Please draw the hidden carrier under a puzzle's corner cap. Origin at the puzzle's middle, z through the corner, three cut planes through the origin at 10.81° from z.

A slider runs along each cut. Its stem reaches 1.9 mm from the plane, and its hook fills 3.4 to 4.6 mm, down to radius 37.2. Its head starts at radius 39.7 and its foot ends at 34.8. Running gaps are 0.2 mm, and sliders can arrive 0.7 mm high or low. Above radius 37.2, whatever holds one slider must stay 4.8 mm from the other two cuts.

The cap has a three-sided socket on the z axis, flats facing the cuts. It opens at z = 43, with flats 2.14 mm from the axis, and tapers 0.5° to a shoulder at z = 47.5. A 3 mm bore goes on from there.

A 90 N outward pull comes through that socket. 200,000 a year; the moulds have no slides.

There is little room here, because three hooks close in on the axis. The peg is therefore three-sided, with its flats toward the cuts, 2.1 mm out at the root. The hooks pass about 0.3 mm behind it. It rises to z = 47.5 and is cemented into the socket with 0.1 mm all round.

A tapered bore of about 2 mm runs through the peg, so that it isn't a solid lump. At the socket's mouth 17.5 mm² of plastic is left, so 90 N gives 5.1 MPa, which is low for PC.

The floor runs from radius 35 to 37 and starts 2.1 mm from each cut. On each edge stands a rail 1.1 mm thick and 8.8 mm long, up to radius 39.5, for the hook to catch. The rails' ends are ramped behind, and the floor's edges are bevelled 0.6 × 0.5 mm, to lead the sliders in.

It is injection moulded with a straight pull. The gate is on one rail's crest, on a flat 0.7 mm high. The flat lies up to 0.13 mm behind the sliding face, so a scar that is trimmed flush can't rub on the stem.

CAD program (FreeCAD, mm):

```python
"""Corner base."""

import FreeCAD as App
import Part
from FreeCAD import Vector
from math import atan, cos, degrees, radians, sin, sqrt, tan

# The puzzle is a dodecahedron; these angles are from a face's axis
NEXT_FACE = degrees(atan(2))
CROSSING = NEXT_FACE / 2  # to an edge's midpoint, where two cuts cross
CUT = 90 - NEXT_FACE  # to a cut
CORNER = degrees(atan(tan(radians(CROSSING)) / cos(radians(36))))
CORNER_LEAN = CORNER - CUT  # to a cut, but from the corner's own axis
PLAY = 0.2
DRAFT = 0.5
RAIL_DRAFT = 2
ROOM = 62  # reaches past every piece
STEM_SIDE = 1.9
RAIL_FRONT = STEM_SIDE + PLAY
RAIL_BACK = RAIL_FRONT + 1.1
CORNER_FLOOR_ROUND = 0.7
RAMP, RAMP_RISE = 0.8, 0.6  # on the back of each rail's end
BEVEL, BEVEL_RISE = 0.6, 0.5  # over and under a floor's edge, for a slider that lies high or low
FOOT_TOP = 34.8
THROAT = FOOT_TOP + PLAY
REBATE, FLOOR, RAIL_TOP, HEAD_TOP = 36.2, 37, 39.5, 41.5
CORNER_RAIL = 8.8
RAIL_LAND = 0.7
PEG, PEG_ROUND, PEG_TOP = 2.1, 0.8, 47.5  # a corner's three-sided peg, from its axis to a flat
PEG_BORE = 2.1
ANCHOR_UNDER = 28.2

ORIGIN = Vector(0, 0, 0)
X_AXIS, Y_AXIS, Z_AXIS = Vector(1, 0, 0), Vector(0, 1, 0), Vector(0, 0, 1)


def ball(radius):
    """A sphere about the puzzle's middle, its seam turned away from the piece."""
    return Part.makeSphere(radius).rotated(ORIGIN, Y_AXIS, 90)


def triangle(to_flat, height=0):
    """A regular outline with a flat toward +y."""
    half_side = to_flat * sqrt(3)
    corners = [
        Vector(0, -2 * to_flat, height),
        Vector(half_side, to_flat, height),
        Vector(-half_side, to_flat, height),
    ]
    return Part.makePolygon(corners + corners[:1])


def bevel(body, face, edge, length, rise):
    """Chamfer an edge and those that run on from it, length along the face and rise down its side."""
    # makeChamfer measures its first length on the first of the body's faces that has the edge
    first = next(f for f in body.Faces if any(e.isSame(edge) for e in f.Edges))
    lengths = (length, rise) if first.isSame(face) else (rise, length)
    return body.makeChamfer(*lengths, [edge])


# The room between a corner's cuts, set back from them by the rail's front
lean = radians(CORNER_LEAN)
room = Part.makeLoft(
    [triangle(z * tan(lean) - RAIL_FRONT / cos(lean), z) for z in (ROOM, ANCHOR_UNDER)],
    True,
    True,
)
slanted = [e for e in room.Edges if e.BoundBox.ZLength > 1]
room = room.makeFillet(CORNER_FLOOR_ROUND, slanted)

# A curved floor
base = room.common(ball(FLOOR)).cut(ball(THROAT))
for side in (min, max):
    spheres = [f for f in base.Faces if isinstance(f.Surface, Part.Sphere)]
    floor = side(spheres, key=lambda f: f.CenterOfMass.z)
    base = bevel(base, floor, floor.Edges[0], BEVEL, BEVEL_RISE)

# A rail along each cut
rail_foot = THROAT + 0.5
rail_height = HEAD_TOP - THROAT
rail_end = CORNER_RAIL / 2
rail_end_top = rail_end - rail_height * tan(radians(RAIL_DRAFT))
rail_outline = Part.makePolygon(
    [
        Vector(-rail_end, -RAIL_FRONT, rail_foot),
        Vector(rail_end, -RAIL_FRONT, rail_foot),
        Vector(rail_end_top, -RAIL_FRONT, rail_foot + rail_height),
        Vector(-rail_end_top, -RAIL_FRONT, rail_foot + rail_height),
        Vector(-rail_end, -RAIL_FRONT, rail_foot),
    ]
)
rail = Part.Face(rail_outline).extrude(Vector(0, RAIL_FRONT - RAIL_BACK, 0))
for end in (min, max):
    back = min(rail.Faces, key=lambda f: f.CenterOfMass.y)
    edge = end(back.Edges, key=lambda e: e.CenterOfMass.x)
    rail = bevel(rail, back, edge, RAMP, RAMP_RISE)
rail = rail.rotated(ORIGIN, X_AXIS, -CORNER_LEAN)
for turn in (0, 120, 240):
    base = base.fuse(rail.rotated(ORIGIN, Z_AXIS, turn))
base = base.removeSplitter()

# Where a rail's sliding face ends and its land begins
crest = (sqrt(RAIL_TOP**2 - RAIL_FRONT**2) - RAIL_LAND) * sin(lean) - RAIL_FRONT * cos(lean)
base = base.common(ball(RAIL_TOP))
base = base.common(Part.Face(triangle(crest)).extrude(Vector(0, 0, ROOM)))

peg_top_round = PEG_ROUND - (PEG_TOP - REBATE) * tan(radians(DRAFT))
peg = Part.makeLoft(
    [
        triangle(PEG - PEG_ROUND, REBATE).makeOffset2D(PEG_ROUND),
        triangle(PEG - PEG_ROUND, PEG_TOP).makeOffset2D(peg_top_round),
    ],
    True,
    True,
)
bore_height = PEG_TOP - (THROAT - 1)
bore = Part.makeCone(
    PEG_BORE / 2,
    PEG_BORE / 2 - bore_height * tan(radians(DRAFT)),
    bore_height,
    Vector(0, 0, THROAT - 1),
)

result = base.fuse(peg).cut(bore).removeSplitter()
Part.show(result)
```
